A drone's carbon-epoxy propeller sits on its motor and is held by two M3 button-head screws, 6 mm either side of the axis and tightened to 0.4 N m; something must spread their pressure over the hub. The hub offers a flat seat 21 mm in diameter, and the 4 mm motor shaft stands 1 mm out of its centre. The propeller lifts with up to 28 N and takes up to 0.6 N m, outdoors, and with four rotors to an aircraft 600 of these are wanted a year.

Two small screw heads would press directly on the laminate and could crush it as they are tightened. A metal disc spreads the load over a wider ring round each screw.

I make it 20 mm across, half a millimetre clear of the seat's edge all round. The heads reach about 9 mm from the axis, so they lie fully on it. The lift is only 14 N a screw; tightening loads the disc far more, with 0.4 N m / (0.2 x 3 mm), about 670 N a screw. Under a head 5.7 mm across, round its 3.4 mm hole, that is about 41 MPa, and aluminium 6061-T6 yields at about 275 MPa. Through the disc the load widens by about its thickness all round, to some three times the area, and reaches the laminate at about 14 MPa, which carbon-epoxy bears easily. So 1.5 mm of aluminium 6061 is enough. It also stands higher than the shaft's 1 mm stub, which ends inside a 4.3 mm hole.

The screws pass through 3.4 mm holes. The disc is flat with three plain holes, so it is laser-cut from sheet, deburred and anodised, and needs no machining.

CAD program (CadQuery, mm):

```python
"""Propeller cap."""

import cadquery as cq

CLEAR = {2: 2.4, 2.5: 2.9, 3: 3.4}  # clearance holes, ISO 273 medium
PROP_SCREW = 6
SHAFT_D = 4
PROP_CAP_D, PROP_CAP_T = 20, 1.5

result = (
    cq.Workplane("XY")
    .circle(PROP_CAP_D / 2)
    .circle((SHAFT_D + 0.3) / 2)
    .pushPoints([(0, -PROP_SCREW), (0, PROP_SCREW)])
    .circle(CLEAR[3] / 2)
    .extrude(PROP_CAP_T)
)
```
